A trombone's tuning slide turns the air back through 180 degrees in a bow that widens on the way. The bow is divided along the plane of its centre line, and this is one side of it; the opposite side is its mirror image.

The two tuning legs are parallel, 120 mm apart on centres. One is 16 mm nominal with a 15 mm bore, the other 20 mm with a 19 mm bore. Each end of the bow butts against its leg inside a ferrule, bored 16.1 and 20.1 mm, which covers the last 11 mm of the bow. The inside must grow evenly, without steps, and hold 0.1 bar of moist breath. The outside is on show. Our benders take parallel tube only. We build 1,000 instruments a year.

With no way to bend a tapered tube here, each side is pressed from brass sheet as an open half channel. Split on the centre plane, it has no undercut and leaves the die straight. The two sides are then brazed with brass wire, and the seam is dressed flush to suit a visible part.

The centre line is a half circle of 60 mm radius, set by the legs. The outside diameter grows evenly from 16 to 20 mm round the bend. The wall is 0.5 mm, so the air way runs from 15 to 19 mm and meets both legs without a step.

Each end runs straight for 9 mm, because a ferrule cannot slide over a curve. The remaining 2 mm under the ferrule lie in the start of the bend, where the curve departs from straight by only a few hundredths of a millimetre.

The model, in FreeCAD:

```python
"""Far bow half."""

import FreeCAD as App
import Part
from FreeCAD import Vector

TUBE_WALL = 0.5
RISE = 120
BOW_LEG = 9
SMALL, LARGE = (16, 17.2, 18.4), (20, 21.3, 23)  # diameters of leg, sleeve and ferrule


def bow(wall=0):
    """The bow as a solid that grows from the small leg at the origin to the large one; with wall, its air way."""
    sections = [
        Part.Wire(Part.makeCircle((SMALL[0] + (LARGE[0] - SMALL[0]) * k / 8) / 2 - wall))
        .rotated(Vector(0, 0, 0), Vector(1, 1, 1), 120)  # x to y, y to z, z to x
        .rotated(Vector(0, RISE / 2, 0), Vector(0, 0, 1), 180 * k / 8)
        for k in range(9)
    ]
    bend = Part.makeLoft(sections, True, False, False, 8)
    ends = [face for face in bend.Faces if abs(face.CenterOfMass.x) < 0.01]
    legs = [face.extrude(Vector(-BOW_LEG, 0, 0)) for face in ends]
    return bend.multiFuse(legs).removeSplitter()


upper_half = Part.makeBox(4 * RISE, 4 * RISE, RISE, Vector(-2 * RISE, -2 * RISE, 0))

result = bow().cut(bow(TUBE_WALL)).common(upper_half).removeSplitter()
Part.show(result)
```
